Between a cinema camera and the 3 mm plate that carries it on a drone lies a pad that keeps the camera from creeping and its base from being scratched; 120 are needed a year. The camera's base is 101 wide and 94 long with side edges rounded to 7 mm, and its 1/4-20 socket, 5.5 deep, sits on the centreline 46 behind the front. A screw 9.5 long comes up through a 0.8 washer and a slot in the plate, 6.5 wide and 36 long fore and aft, centred on that socket, and two straps pull the camera down.

Grip and a soft face call for rubber, and a flat outline can be laser-cut from sheet without a tool.

The screw settles the thickness. With washer and plate taking 3.8 mm, 5.7 mm of thread stands above the plate. Without a pad it would strike the bottom of the 5.5 mm socket before it clamped. At 1.5 mm the screw enters 4.2 mm, a little more once the straps squeeze the rubber. A 3 mm pad would leave only 2.7 mm, about two turns.

The outline is 90 by 90 mm with 4 mm corners. It covers the 87 mm flat between the base's rounded edges and stays 2 mm inside the camera at front and rear, so no rim shows or catches.

The slot is 8.5 by 38 mm, 1 mm clear of the plate's slot all round, so the screw never drags on rubber.

The model, in FreeCAD:

```python
"""Camera pad. The origin lies on the centreline, 92 behind the camera's front, which faces -y; the underside is z = 0."""

import FreeCAD as App
import Part
from FreeCAD import Vector

PAD = 1.5
CAMERA = (101, 94, 99)
CAMERA_FRONT = -92
CAMERA_SCREW_Y = -46
CAMERA_SLOT = (6.5, 36)

width = CAMERA[0] - 11
depth = CAMERA[1] - 4
center_y = CAMERA_FRONT + CAMERA[1] / 2
pad = Part.makeBox(width, depth, PAD, Vector(-width / 2, center_y - depth / 2, 0))
corners = [e for e in pad.Edges if e.BoundBox.ZLength > PAD / 2]
pad = pad.makeFillet(4, corners)

r = (CAMERA_SLOT[0] + 2) / 2
y1 = CAMERA_SCREW_Y - (CAMERA_SLOT[1] + 2) / 2 + r
y2 = CAMERA_SCREW_Y + (CAMERA_SLOT[1] + 2) / 2 - r
outline = Part.Wire([
    Part.LineSegment(Vector(r, y1, 0), Vector(r, y2, 0)).toShape(),
    Part.Arc(Vector(r, y2, 0), Vector(0, y2 + r, 0), Vector(-r, y2, 0)).toShape(),
    Part.LineSegment(Vector(-r, y2, 0), Vector(-r, y1, 0)).toShape(),
    Part.Arc(Vector(-r, y1, 0), Vector(0, y1 - r, 0), Vector(r, y1, 0)).toShape(),
])
slot = Part.Face(outline).extrude(Vector(0, 0, PAD))

result = pad.cut(slot)
Part.show(result)
```
